This lid closes a robot frame's oil-filled gear room from below and turns with it. Levels are below the joint face; angles count from the rear.
- The joint's outline wraps circles of radius 138 on the axis, 98 round the pinion and 68 at (126, 56).
- M8 holes: eight at radius 129, every 28° from 82°; three 89 from the pinion at −80°, −35° and 10°; one at (168, 98). 8 mm dowels: radius 129 at 124°, radius 215 at −12°.
- Main bearing: 210 × 25, flush with the joint, twelve M8 screws on a 187 circle; 2 kN m tipping.
- Pinion bearing: 35 outside, at radius 126, −12°, seated at 13.
- Shaft seal: 160 × 10, its lower face at 39.
- At 180° it drives a 20 mm stop pin at radius 175, top at 27, with 11 kN. A fixed cover lies at 39, from radius 127 outwards.
- Oil drains outside. The joint face and all through holes from the oil get flange sealant.
- 100 a year.

Main and pinion bearings set the gear centres, so both seats open towards the joint face and are bored from the same side. Sand-cast iron gives the lobed outline, hub and lug in one piece.

The plate is 22 thick. Round the bearing a hub goes down to 39, with a flank that leans 35°. It holds the bearing's screws, which take 4 × 2,000/(12 × 0.187) = 3.6 kN each from the tipping moment. The seal is pushed up from below against a milled shoulder at 29.

The stop lug is faced at 37. It overlaps the pin by 10 and clears the fixed cover by 2.

A pocket 28 wide and 16 deep collects the oil, and a tapped hole from the rear edge drains it.

CAD program (FreeCAD, mm):

```python
"""Waist lid. The origin lies on the turning axis, 153 below the joint face; z points up and x to the rear."""

import math

import FreeCAD as App
import Part
from FreeCAD import Vector


class Cut:
    def __init__(self, kind, side, at, spots, d, depth, core=0):
        self.kind, self.side, self.at, self.spots = kind, side, at, spots
        self.d, self.depth, self.core = d, depth, core


class Teeth:
    def __init__(self, module, count, shift, start, end):
        self.module, self.count, self.shift = module, count, shift
        self.start, self.end = start, end


PITCH = {3: 0.5, 4: 0.7, 5: 0.8, 6: 1, 8: 1.25, 10: 1.5, 12: 1.75, 16: 2}
WAY = {"+X": (1, 0, 0), "-X": (-1, 0, 0), "+Y": (0, 1, 0), "-Y": (0, -1, 0), "+Z": (0, 0, 1), "-Z": (0, 0, -1)}
STOCK, DRAFT, LEAD = 3, 1.5, 0.5  # machining stock and draft of castings; lead-in chamfer
DRILL_POINT = 140
DOT_POINT = 118


def polar(r, angle, about=(0, 0)):
    return about[0] + r * math.cos(math.radians(angle)), about[1] + r * math.sin(math.radians(angle))


def circle_of(pcd, count, first=0, about=(0, 0)):
    return [polar(pcd / 2, first + 360 * k / count, about) for k in range(count)]


def shrunk(circles, by):
    return [(u, v, r - by) for u, v, r in circles]


def above(side, at, height):
    return at + height * sum(WAY[side])


def faced(side, at, corners, stock=STOCK + 1):
    """A milled face at this level, within two corners."""
    return Cut("face", side, above(side, at, stock), corners, 0, stock)


def spot_faced(side, at, spots, d, height=STOCK + 1):
    """A counterbore or spot face whose floor lies at this level."""
    return Cut("sink", side, above(side, at, height), spots, d, height)


def zero_mark(side, at, spot):
    """A drilled dot. A joint's two dots stand side by side at its zero, where its turn counter is set"""
    return Cut("dot", side, above(side, at, 1), [spot], 2.5, 1.8)


def centres(a, b):
    return a.module * (a.count + b.count) / 2


MIDDLE = [(0, 0)]
B30202 = (15, 35, 11.75)
RU148 = (90, 210, 25)
WAIST_SEAL = (140, 160, 10)
OIL_PLUG = (10, 1, 8)  # DIN 908 and DIN 906: thread, pitch, length
WAIST_LIFT = 32
SEAT_FACE = 121
PINION_FLOOR = 108
PINION_SEAT = (B30202[1], 11)
OUTPUT_TEETH, PINION_TEETH = Teeth(2, 114, -0.4, 122, 148), Teeth(2, 12, 0.4, 121, 155)
INPUT_TEETH, MOTOR_TEETH = Teeth(1.25, 120, -0.4, 157, 169), Teeth(1.25, 12, 0.4, 155, 171)
SLOW_CENTRES, FAST_CENTRES = centres(OUTPUT_TEETH, PINION_TEETH), centres(INPUT_TEETH, MOTOR_TEETH)
WAIST_PINION = polar(SLOW_CENTRES, -12)
WAIST_MOTOR = polar(FAST_CENTRES, 88, WAIST_PINION)
RING_SCREWS = circle_of(187, 12, 15)
WAIST_SPLIT = SEAT_FACE + WAIST_LIFT
RING_Z = WAIST_SPLIT - RU148[2]
STOP_R = 175
STOP_LUG = (14.5, 116)
CASE_R, LOBE_R, MOTOR_LOBE_R, RIM = 138, 98, 68, 18
RIM_R = CASE_R - RIM / 2
WAIST_PLAN = [(0, 0, CASE_R), (*WAIST_PINION, LOBE_R), (*WAIST_MOTOR, MOTOR_LOBE_R)]
LID_Z, LID_UNDERSIDE, LID_SCREW_Z = 114, 131, 137
SEAL_SHOULDER, SEAL_SHOULDER_D = LID_Z + WAIST_SEAL[2], 152  # pressed up to it, the seal has 3 of track beyond its lip
LID_SCREWS = [polar(RIM_R, a) for a in range(82, 279, 28)] + [polar(LOBE_R - RIM / 2, a, WAIST_PINION) for a in (-80, -35, 10)] + [polar(MOTOR_LOBE_R - RIM / 2, 45, WAIST_MOTOR)]
LID_DOWELS = [polar(RIM_R, 124), polar(LOBE_R - RIM / 2, -12, WAIST_PINION)]
FRAME_DOWEL = (8, 20)
SUMP = (188, -28)
SUMP_Z = 137
LOBE_X = WAIST_PINION[0] + LOBE_R
LID_CUTS = {
    "joint face": faced("+Z", WAIST_SPLIT, [(-STOP_R - 20, -145), (228, 145)]),
    "bearing": Cut("seat", "+Z", WAIST_SPLIT, MIDDLE, RU148[1], RU148[2]),
    "seal's shoulder": Cut("sink", "+Z", RING_Z, MIDDLE, SEAL_SHOULDER_D, RING_Z - SEAL_SHOULDER + 1),
    "ring screws": Cut("tap", "+Z", RING_Z + STOCK, RING_SCREWS, 8, 20),
    "pinion bearing": Cut("seat", "+Z", WAIST_SPLIT, [WAIST_PINION], PINION_SEAT[0], SEAT_FACE - PINION_FLOOR),
    "pinion relief": Cut("sink", "+Z", PINION_FLOOR + WAIST_LIFT, [WAIST_PINION], 28, 1.5),
    "sump": Cut("sink", "+Z", WAIST_SPLIT, [SUMP], 28, WAIST_SPLIT - SUMP_Z),
    "drain": Cut("tap", "+X", LOBE_X, [(SUMP[1], SUMP_Z + 5.5)], OIL_PLUG[0], 22, OIL_PLUG[1]),
    "zero mark": zero_mark("-Y", 0.5 - CASE_R, (0, LID_SCREW_Z + 3)),
    "dowels": Cut("ream", "+Z", WAIST_SPLIT, LID_DOWELS, FRAME_DOWEL[0], 35),
    "screws": Cut("drill", "+Z", WAIST_SPLIT, LID_SCREWS, 9, WAIST_SPLIT - LID_SCREW_Z + 1),
    "seal": Cut("seat", "-Z", LID_Z, MIDDLE, WAIST_SEAL[1], SEAL_SHOULDER - LID_Z),
    "stop lug": spot_faced("-Z", STOP_LUG[1], [(27 - STOP_R, 0)], 96),
    "screw heads": spot_faced("-Z", LID_SCREW_Z, LID_SCREWS, 20, LID_SCREW_Z - LID_Z + 1)}


def point(side, at, spot):
    """The point at this level along the side's axis, and at this spot on the other two."""
    k = "XYZ".index(side[1])
    return Vector(*spot[:k], at, *spot[k:])


def facing(side, at=0, spot=(0, 0)):
    """A place whose z points to that side."""
    return App.Placement(point(side, at, spot), App.Rotation(Vector(0, 0, 1), Vector(*WAY[side])))


def hull(circles, z):
    """The outline that a band takes round circles (u, v, radius), given anticlockwise. One of negative radius presses on its back."""
    pairs = list(zip(circles, circles[1:] + circles[:1]))
    normals = [math.degrees(math.atan2(b[1] - a[1], b[0] - a[0]) - math.acos((a[2] - b[2]) / math.dist(a[:2], b[:2]))) for a, b in pairs]
    edges = []
    for (a, b), n, following in zip(pairs, normals, normals[1:] + normals[:1]):
        edges.append(Part.LineSegment(Vector(*polar(a[2], n, a), z), Vector(*polar(b[2], n, b), z)).toShape())
        turn = (following - n) % math.copysign(360, b[2])
        edges.append(Part.Arc(*(Vector(*polar(b[2], n + turn * k, b), z) for k in (0, 0.5, 1))).toShape())
    return Part.Wire(edges)


def drafted(z, circles, height, edge=0, draft=DRAFT):
    """A cast pad or pocket that stands on the plane and narrows by its draft, with a rounded far edge."""
    far = z + height
    narrowed = shrunk(circles, abs(height) * math.tan(math.radians(draft)))
    if len(circles) > 1:
        solid = Part.makeLoft([hull(circles, z), hull(narrowed, far)], True, True)
    else:
        u, v, r = circles[0]
        solid = Part.makeCone(r, narrowed[0][2], abs(height), Vector(u, v, z), Vector(0, 0, math.copysign(1, height)))
    rim = [e for e in solid.Edges if abs(e.CenterOfMass.z - far) < 1e-3]
    return solid.makeFillet(edge, rim) if edge else solid


def thread_pitch(cut):
    return cut.core or PITCH[cut.d]


def drill_size(cut):
    """The drill for a hole, and how deep its full diameter goes."""
    if cut.kind == "tap":
        return round(cut.d - thread_pitch(cut) + 0.01, 1), cut.depth + 3 * thread_pitch(cut)
    return (round(cut.d - 0.15, 2), cut.depth + 1) if cut.kind == "ream" else (cut.d, cut.depth)


def machined(cut):
    """The solids that this feature takes away."""
    r, floor = cut.d / 2, -cut.depth
    if cut.kind == "face":
        (u0, v0), (u1, v1) = cut.spots
        return [Part.makeBox(u1 - u0, v1 - v0, cut.depth, Vector(u0, v0, cut.at + floor))]
    if cut.kind in ("drill", "tap", "ream"):
        d, depth = drill_size(cut)
        wall = [(r, 0), (r, floor)] + ([] if cut.kind == "drill" else [(d / 2, floor), (d / 2, -depth)])
        outline = [(0, 0), *wall, (0, -depth - d / 2 / math.tan(math.radians(DRILL_POINT / 2)))]
    elif cut.kind == "dot":
        outline = [(0, 0), (r, 0), (r, floor), (0, floor - r / math.tan(math.radians(DOT_POINT / 2)))]
    elif cut.kind == "seat":
        outline = [(0, 0), (r + LEAD, 0), (r, -LEAD), (r, floor), (0, floor)]
    else:
        outline = [(0, 0), (r, 0), (r, floor), (0, floor)]
    half_section = Part.Face(Part.makePolygon([Vector(x, 0, z) for x, z in outline + outline[:1]]))
    tool = half_section.revolve(Vector(0, 0, 0), Vector(0, 0, 1), 360)
    if tool.Volume < 0:
        tool.reverse()
    return [tool.transformed(facing(cut.side, cut.at, spot).toMatrix()) for spot in cut.spots]


LID_JOINT = WAIST_SPLIT + STOCK

lid = drafted(LID_JOINT, WAIST_PLAN, LID_UNDERSIDE - WAIST_SPLIT - STOCK, 6)
lid = lid.fuse(drafted(LID_UNDERSIDE + 1, [(0, 0, 131)], LID_Z - LID_UNDERSIDE - 1, 4, 35)).removeSplitter()
lid = lid.fuse(drafted(LID_JOINT, [(-STOP_R, 0, STOP_LUG[0] + 1), (-126, 0, 26)], LID_Z - WAIST_SPLIT - STOCK)).removeSplitter()  # meets the stop pin

lid = lid.cut(drafted(LID_JOINT, [(0, 0, RU148[1] / 2 - STOCK)], -RU148[2]))
lid = lid.cut(drafted(LID_JOINT, [(0, 0, SEAL_SHOULDER_D / 2 - STOCK + 1)], -50))

for cut in LID_CUTS.values():
    lid = lid.cut(machined(cut))

result = lid.removeSplitter()
Part.show(result)
```
